We need the corner post of a wire shelf cart, 2,000 a year. Its top is 1,250 mm above the floor and its foot rests on a castor fitting 104.2 mm above the floor. That fitting plugs 24 mm into the foot, and a cap plugs 13 mm into the top; both will be made to suit.

Shelves hang on split sleeves with a 25.4 mm bore. Each sleeve has an inner rib of 0.8 mm radius that stands 0.5 mm proud, 12 mm below the sleeve's top. The highest sleeve ends level with the post's top, and users must be able to move the others in 25.4 mm steps all the way down.

A full cart on an uneven floor can put 510 N on one post. It comes up through a swivel castor whose wheel stands 28 mm off the post's axis. It stands in restaurants and is wiped daily, in full view.

The post needs a hollow end at top and bottom and a stop for the rib at every step. A stock 25.4 mm mild steel tube with a 1.5 mm wall gives both ends for a saw cut. Its length is 1250 - 104.2 = 1,145.8 mm.

The stops are ring grooves, 0.5 mm deep with a 0.8 mm radius to match the rib. The first lies 12 mm below the top, so the highest sleeve ends flush, and the rest follow every 25.4 mm. There are 45, ground with a ribbed wheel in five plunges of nine.

They leave 1.0 mm of wall. The section there is π/4 x (24.4² - 22.4²) = 74 mm², so 510 N gives about 7 MPa. The castor's offset adds a moment of 510 x 28 = 14,280 Nmm. On a section modulus of π/32 x (24.4⁴ - 22.4⁴) / 24.4 = 413 mm³ that is 35 MPa more, so about 42 MPa in all, against a yield of about 235 MPa for mild steel. The shallow groove costs nothing in strength that this load would notice. Chrome plating after grinding covers the grooves too and stands up to daily wiping.

The model, in FreeCAD:

```python
"""Post. z = 0 is its top end, 1,250 mm above the floor; it runs down from there to its foot."""

import FreeCAD as App
import Part
from FreeCAD import Vector

POST_D, POST_TOP = 25.4, 1250
POST_WALL = 1.5
POST_BORE = POST_D - 2 * POST_WALL
GROOVE_PITCH, GROOVE_R, GROOVE_DEEP, GROOVES = 25.4, 0.8, 0.5, 45  # ground where the trade rolls them
FIRST_GROOVE = 12  # under the post's top; a sleeve's rib lies as far under its own
INSERT_FLANGE = 2
CASTOR_H = 100
SPRING_WASHER_S = 2.2  # thickness, pressed flat
POST_FOOT = CASTOR_H + SPRING_WASHER_S + INSERT_FLANGE

grooves = [
    Part.makeTorus(POST_D / 2 + GROOVE_R - GROOVE_DEEP, GROOVE_R, Vector(0, 0, -FIRST_GROOVE - k * GROOVE_PITCH))
    for k in range(GROOVES)
]

length = POST_TOP - POST_FOOT
foot = Vector(0, 0, -length)
post = Part.makeCylinder(POST_D / 2, length, foot)
post = post.cut(Part.makeCylinder(POST_BORE / 2, length, foot))
post = post.cut(grooves)

result = post
Part.show(result)
```
